Each end of a suitcase's carry handle goes into a metal cap on a flat of the plastic shell. A seat is needed between them, to support the handle's end and keep the cap from turning. Datum: a point on the flat, x toward the handle's outer end.

- Shell: 3 mm thick, with holes of 6.2 mm at x = 9 and 4.2 mm at x = -8. A 1 mm steel plate behind it has the same 4.2 mm hole.
- The cap's post, about 6 mm thick, passes through the hole at x = 9. A 2.9 mm screw goes through the plate into its end.
- Inside, the cap is 29 mm wide at x = 4 and 21 mm wide at x = 26. One of its cheeks runs on toward -x, 13.4 mm from the centre line.
- A steel strip, 14 mm wide, has its underside 3.1 mm above the flat at x = 25.5 and rises 7.5 degrees toward -x.
- The soft grip round the strip starts at x = 5 and is 19 mm wide there.
- The handle's pull goes through the post. 60,000 a year, outdoors.

Since the post carries the pull, the seat only has to locate and support, and a polypropylene moulding is enough. It must be a black, UV-stabilised grade, because plain polypropylene turns brittle in the sun.

Under the cap lies a wedge-shaped tongue, 3 mm high. It follows the cap's inside closely, so the cap can't turn on its single post. It also comes within 0.1 mm of the strip's end and bears it when someone leans on the handle. A 6.4 mm hole lets the post through.

Outside the cap the seat becomes a trough, 22 mm wide, for the end of the grip. Its cheeks rise to 11.5 mm and pass 0.2 mm inside the cap's long cheek.

A 4 mm peg underneath goes through the shell and the steel plate. With the post and its screw it fixes the direction of all three, without another screw. Everything draws straight up, so the mould needs no slides.

The part in FreeCAD (millimetres):

```python
"""Handle seat."""

import math

import FreeCAD as App
import Part
from FreeCAD import Vector

PAD_WALL = 3
POST_X, POST_D, SEAT_PEG_X, SEAT_PEG_D = 9, 6.2, -8, 4
PLATE = (36, 14, 1)


def prism(points, direction):
    return Part.Face(Part.makePolygon(points + points[:1])).extrude(direction)


def tapered_block(x1, y1, x2, y2, height, taper):
    """Block on z = 0, from half width y1 at x1 to y2 at x2, with all sides leaning in."""
    inset = height * math.tan(math.radians(taper))
    slope = (y2 - y1) / (x2 - x1)
    side_inset = inset * math.hypot(1, slope)
    x3, y3 = x1 + inset, y1 + slope * inset - side_inset
    x4, y4 = x2 - inset, y2 - slope * inset - side_inset

    bottom = [Vector(x1, -y1, 0), Vector(x2, -y2, 0), Vector(x2, y2, 0), Vector(x1, y1, 0)]
    top = [
        Vector(x3, -y3, height),
        Vector(x4, -y4, height),
        Vector(x4, y4, height),
        Vector(x3, y3, height),
    ]
    outlines = [bottom[::-1], top]
    for i in range(4):
        j = (i + 1) % 4
        outlines.append([bottom[i], bottom[j], top[j], top[i]])
    faces = [Part.Face(Part.makePolygon(pts + pts[:1])) for pts in outlines]
    return Part.Solid(Part.Shell(faces))


seat = tapered_block(-28, 13.2, 3.8, 13.2, 12, 1)
profile = prism(
    [Vector(x, -14, z) for x, z in [(4, 0), (4, 2), (-23.5, 11.5), (-29, 7.5), (-29, 0)]],
    Vector(0, 28, 0),
)
seat = seat.common(profile)

# the trough that the grip lies in
trough = prism(
    [Vector(-30, y, z) for y, z in [(-11, 1.5), (11, 1.5), (11.3, 12), (-11.3, 12)]],
    Vector(60, 0, 0),
)
seat = seat.cut(trough)

# the tongue that keys the cap and bears the strip
tongue = Part.makeBox(6, 20, 1.5, Vector(3, -10, 0))
strip = tapered_block(8.5, 13.3, 25.5, 10.4, 3, 4)
post_hole = Part.makeCylinder(POST_D / 2 + 0.1, 3, Vector(POST_X, 0, 0))
seat = seat.fuse(tongue).fuse(strip).cut(post_hole)

# a peg through shell and backing plate
peg_length = PAD_WALL + PLATE[2]
peg = Part.makeCone(
    SEAT_PEG_D / 2,
    SEAT_PEG_D / 2 - peg_length * math.tan(math.radians(1)),
    peg_length,
    Vector(SEAT_PEG_X, 0, 0),
    Vector(0, 0, -1),
)

result = seat.fuse(peg).removeSplitter()
Part.show(result)
```
